Turning this screw by hand lets water out of a pressurised filter bowl, and it must never come out of its body under pressure. From the body's inner end, which is a 6.8 mm seat edge facing the water, the body has a smooth 6.1 mm bore to 8 mm, then an M6 × 1 thread to its outer face at 13.5 mm; a 1.5 mm thick wing with a 6.1 mm hole, narrowed to 4.1 mm by two flats, sits 17.5 mm out when the cock is shut and stops on that outer face when it is open. A 4.5 × 1 mm O-ring has to keep water off the thread, the water must leave along the axis past the wing, pressure is 20 bar in use and 30 bar at proof, and 3,000 a year are wanted.

The head shuts from the water side, so pressure helps: at proof it presses with 3.0 × π/4 × 6.8² = 109 N. Screwing inward opens the cock, and after 4 mm, or four turns, the wing meets the body.

The screw is turned from brass C260, which is ductile enough for its outer end to be riveted over the wing. The 7.8 mm head is wider than the 6.1 mm bore and the wing closes the other end, so the screw is captive. Two flats 4 mm apart carry the turning force, which the rivet alone would have to hold by friction.

Water passes the 45° cone, enters a 2 mm cross hole in the 4.5 mm neck and leaves through a 2.2 mm bore along the axis. The cross hole's two mouths total 6.3 mm² against the bore's 3.8 mm², so they don't throttle it. The O-ring groove lies between cross hole and thread, which keeps the thread dry.

The model, in CadQuery:

```python
"""Drain screw, drawn shut and with its end already riveted.

z points out of the bowl; z = 0 lies 9 mm out from the body's inner end, which is at z = -9.
"""

import cadquery as cq

DRAIN_PORT_LENGTH = 9  # from the body's inner end to z = 0, the length of the body's own outside thread
DRAIN_THREAD_D = 6
DRAIN_HEX_H = 4.5
DRAIN_OUT = 4
DRAIN_SEAT_D, DRAIN_HEAD_D, DRAIN_HEAD_H, DRAIN_NECK_D, DRAIN_BORE, DRAIN_CROSS, DRAIN_CROSS_Z = 6.8, 7.8, 1.5, 4.5, 2.2, 2, -6.8
DRAIN_RING_BORE, DRAIN_RING_CORD, DRAIN_RING_Z = 4.5, 1, -4.5
TENON_AF = 4
RIVET_D = 7
RIVET_H = 0.6
WING_T = 1.5


def turned(*points):
    """A solid about z from its half section (r, z)."""
    return cq.Workplane("XZ").polyline(points).close().revolve(360, (0, 0, 0), (0, 1, 0))


def cored(outline):
    """The solid between an outline and the axis."""
    return turned((0, outline[0][1]), *outline, (0, outline[-1][1]))


def groove(root, z, width):
    return cq.Workplane("XY", origin=(0, 0, z)).circle(root / 2 + 6).circle(root / 2).extrude(width)


def drilled(d, depth):
    """A hole below z = 0 that ends in the drill's point."""
    return turned((0, 0), (d / 2, 0), (d / 2, -depth), (0, -depth - 0.3 * d))


DRAIN_SEAT_Z = -DRAIN_PORT_LENGTH
WING_Z = DRAIN_HEX_H + DRAIN_OUT
DRAIN_CONE = [(d / 2, DRAIN_SEAT_Z + (DRAIN_SEAT_D - d) / 2) for d in (DRAIN_HEAD_D, DRAIN_NECK_D)]
DRAIN_SCREW = [(DRAIN_HEAD_D / 2, DRAIN_SEAT_Z - DRAIN_HEAD_H), *DRAIN_CONE, (DRAIN_NECK_D / 2, DRAIN_RING_Z - 2),
               (DRAIN_THREAD_D / 2, DRAIN_RING_Z - 0.5), (DRAIN_THREAD_D / 2, WING_Z)]
DRAIN_GROOVE = (DRAIN_RING_BORE, DRAIN_RING_Z, 1.5 * DRAIN_RING_CORD)


def tenon(height):
    flats = cq.Workplane("XY").rect(2 * DRAIN_THREAD_D, TENON_AF).extrude(height)
    return cq.Workplane("XY").circle(DRAIN_THREAD_D / 2).extrude(height).intersect(flats)


rivet = cq.Workplane("XY").workplane(offset=WING_T).circle(RIVET_D / 2).extrude(RIVET_H)
end = tenon(WING_T).union(rivet)

bore = drilled(DRAIN_BORE, WING_Z + 5 - DRAIN_CROSS_Z + 1.2).translate((0, 0, WING_Z + 5))
cross = cq.Workplane("XZ", origin=(0, 0, DRAIN_CROSS_Z)).circle(DRAIN_CROSS / 2).extrude(DRAIN_HEAD_D, both=True)

result = (
    cored(DRAIN_SCREW)
    .union(end.translate((0, 0, WING_Z)))
    .cut(groove(*DRAIN_GROOVE))
    .cut(bore)
    .cut(cross)
)
```
